For a toy screwdriver, design the part between the grip and the screw.

- Grip: 22 mm across, with a round socket 10 mm wide and 20 deep.
- Screws: plastic toy bolts with a slot across a 17 mm dome. The slot is 4 mm wide at the top, 3.86 at its floor, and 4 deep.
- Use: spinning a bolt in or out, about 0.2 N m. Final tightening is done with a wrench.
- Storage: it hangs down through a 15 mm notch, the grip resting on top, with 220 mm free below.
- Safety: no point, no sharp edge; children from three up.

We need 20,000 a year.

Beech rod of 9.9 mm does most of the work: it fits the 10 mm socket with 0.1 mm for glue and drops easily through the notch. Cut to 95 mm, it has 20 in the grip and 75 showing. Both ends are chamfered 0.4 mm so they enter cleanly.

The router then cuts two flats at one end. The tip is 3.5 mm thick, which leaves about 0.4 mm of play even at the slot's floor. The flats run parallel for 5 mm, 1 more than the slot is deep, so the tip reaches the bottom before the shoulder touches the dome.

From there an R8 curve leads back to the full rod. The cutter gives that curve, and it avoids a notch where the wood would snap. Twisting with 0.2 N m puts about 6 MPa of shear in the tip, its weakest section.

The rod is tumbled to break its edges and varnished, except where it is glued.

The part in CadQuery (millimetres):

```python
"""Screwdriver blade."""

import cadquery as cq

LEAD_IN = 0.4
GLUE = 0.1
ROD_D = 10
TENON_L = 20
BLADE_L, TIP_T, TIP_L, TIP_R = 75, 3.5, 13, 8  # the tip fits the play bolts' slots


def dowel(hole, length):
    """A rod that is glued into a hole of that size."""
    return (
        cq.Workplane("XY")
        .circle((hole - GLUE) / 2)
        .extrude(length)
        .faces("|Z")
        .edges()
        .chamfer(LEAD_IN)
    )


slots = (
    cq.Workplane("YZ")
    .rarray(TIP_T + 2 * TIP_R, 1, 2, 1)
    .slot2D(2 * TIP_L, 2 * TIP_R, 90)
    .extrude(ROD_D, both=True)
)

result = dowel(ROD_D, BLADE_L + TENON_L).cut(slots)
```
